We need the pivot housing for a swinging wheel arm, 1000 a year. It sits in a 12 mm steel arm and turns through only 2 degrees each way on a fixed 25 mm pin.

Taking the arm's mid-plane as datum, the two lugs that hold the pin have their inner faces at ±30 mm. Two flanged dry bushes run on the pin, one from each end: 25 bore, 28 outside, 20 long under a flange 1.5 thick and 35 across. The arm has room for a part of up to 60 mm diameter round the pin.

The pivot carries up to 6 kN across the pin, and a tilting moment of up to 130 N m, because wheel and castor stand on opposite sides of the arm. The place is dusty and nobody greases it. Both bushes must line up after the arm has been fabricated.

Tilt decides the length. The bushes should stand as far apart as the lugs allow, so the boss is 56 mm long. With the two flanges, that leaves 0.5 mm at each lug. The bushes' middles are then 36 mm apart. The tilt adds 130 N m / 36 mm = 3.6 kN to the 3 kN on one of them, and 6.6 kN over 25 x 20 mm is about 13 MPa, which is light for a dry bush.

I turn it from S355 bar, which welds well to the arm. At 45 mm outside, the wall round the 28 mm seat is 8.5, enough to weld against, and the end faces back the 35 mm flange out to its edge.

The seat is bored through in one pass after welding, so both bushes share one axis. A 1 mm chamfer at each mouth leads them in, and the outer edges are broken by 0.5.

CAD program (OpenSCAD, mm):

```openscad
// Rocker boss.

$fn = 96;

LEAD = 0.5;  // chamfers on the outer edges
BOSS_D = 45;
BOSS_L = 56;
ROCKER_BUSH_D = 28;

bore = ROCKER_BUSH_D / 2;
r = BOSS_D / 2;
half = BOSS_L / 2;

// Revolves a half section (radius, z) about z.
module turned(profile) {
    rotate_extrude()
        polygon(profile);
}

turned([
    [bore + 1, -half],
    [r - LEAD, -half],
    [r, LEAD - half],
    [r, half - LEAD],
    [r - LEAD, half],
    [bore + 1, half],
    [bore, half - 1],
    [bore, 1 - half]
]);
```
